- Needed: 8,000 a year, one for each end of the two floor tubes of a barbell rack.
- The shoe grips the floor, covers the tube's end and must stay on when the rack is dragged.
- Tube: 76 mm outside, 1.6 mm wall, cut square, axis level and 55 mm above the floor.
- It may cover up to 54 mm of the tube; beyond that a peg's sleeve stands on it.
- Firm footing must reach at least 25 mm past the tube's end, for stability. The whole shoe may reach 120 mm past it.
- Load: up to 1,260 N down, when the loaded rack is about to tip and two shoes carry all of it: 53 kg, and 2,000 N of plates on the bar.
- Home floors: no scratches or marks, no slipping.

Grip, a soft touch and a hold without fasteners all point to moulded rubber. Ordinary black rubber can streak and stain a floor, so it must be a non-marking, non-staining grade. The socket is 73 mm across, so it stretches 3 mm over the tube, and it takes 40 mm of its length. Beyond that the cavity narrows to a 36 mm radius. This step is only 0.5 mm and is stretched outward with the socket, to a radius of about 37.5 mm, so only about the outer 0.5 mm of the tube's 1.6 mm wall seats on rubber. Before the mould is made, the cavity must narrow to a 34 mm radius: stretched to 35.5 mm, that is still less than the tube's bore radius of 36.4 mm, and the whole cut end seats.

The main sole is 104 mm wide, 70 mm long and 10 mm thick. It reaches 30 mm past the tube's end and sees a mean of about 0.17 MPa at 1,260 N. A rounded toe, 76 mm wide, runs on to 74 mm past the tube.

A neck joins the sole to the domed body. Left solid it would be the thickest lump in the moulding, so two 12 mm pockets, 52 mm deep, run into it. They open at the mouth like the socket, so one core direction forms all three. Between them the neck stays solid, 28 mm wide and at least 18.5 mm thick. Past their ends it is solid right across and over 20 mm thick, and this lump needs the longest cure.

The model, in OpenSCAD:

```openscad
// Shoe. Its mouth at y = 0, its toe toward -y, its sole on the floor.

$fn = 96;
eps = 0.01;

TUBE_D = 76;
TUBE_R = TUBE_D / 2;
FOOT_Z = 55;
SHOE_STRETCH = 3;
SHOE_WALL = 6;
SHOE_DEEP = 40;
NECK_W = 62;
SOLE_W = 104;
SOLE_L = 70;
SOLE_T = 10;
TOE_W = 76;
TOE_L = 114;
SOLE_CORNER = 12;
SOLE_FILLET = 4;
// in the shoe's neck
POCKET_D = 12;
POCKET_X = 20;
POCKET_Z = 13;
POCKET_L = 52;

r = TUBE_R + SHOE_WALL;
radius = TUBE_R - SHOE_STRETCH / 2;
ball = TUBE_R - 2;

function arc(r, from, to, center = [0, 0]) =
    [for (a = [from : 360 / $fn : to]) center + r * [cos(a), sin(a)]];

// disc as thick as the sole, its top edge rounded
module sole_disc(disc_r) {
    rotate_extrude()
        polygon(concat(
            [[0, 0], [disc_r, 0]],
            arc(SOLE_FILLET, 0, 90, [disc_r - SOLE_FILLET, SOLE_T - SOLE_FILLET]),
            [[0, SOLE_T]]
        ));
}

module toe() {
    hull()
        for (y = [-TOE_L + TOE_W / 2, -10 - TOE_W / 2])
            translate([0, y, 0]) sole_disc(TOE_W / 2);
}

module sole() {
    // the back edge stays sharp
    difference() {
        hull()
            for (x = [-1, 1], y = [-SOLE_L + SOLE_CORNER, SOLE_CORNER])
                translate([x * (SOLE_W / 2 - SOLE_CORNER), y, 0])
                    sole_disc(SOLE_CORNER);
        translate([-SOLE_W, 0, -eps])
            cube([2 * SOLE_W, SOLE_L, SOLE_T + 2 * eps]);
    }
    toe();
}

module neck() {
    linear_extrude(FOOT_Z) {
        translate([-NECK_W / 2, -SHOE_DEEP]) square([NECK_W, SHOE_DEEP]);
        translate([0, -SHOE_DEEP]) circle(d = NECK_W);
    }
}

// dome, then socket
module dome() {
    translate([0, -SHOE_DEEP, FOOT_Z])
        rotate([-90, 0, 0])
            rotate_extrude()
                polygon(concat(
                    arc(r, -90, 0),
                    [[r, SHOE_DEEP], [0, SHOE_DEEP]]
                ));
}

module socket() {
    translate([0, -SHOE_DEEP, FOOT_Z])
        rotate([-90, 0, 0])
            rotate_extrude()
                polygon(concat(
                    arc(ball, -90, 0),
                    [[radius, 0], [radius, SHOE_DEEP + eps], [0, SHOE_DEEP + eps]]
                ));
}

// pockets that thin the neck's sides
module pockets() {
    for (x = [-POCKET_X, POCKET_X])
        translate([x, eps, POCKET_Z])
            rotate([90, 0, 0])
                cylinder(d = POCKET_D, h = POCKET_L + eps);
}

difference() {
    union() {
        sole();
        neck();
        dome();
    }
    socket();
    pockets();
}
```
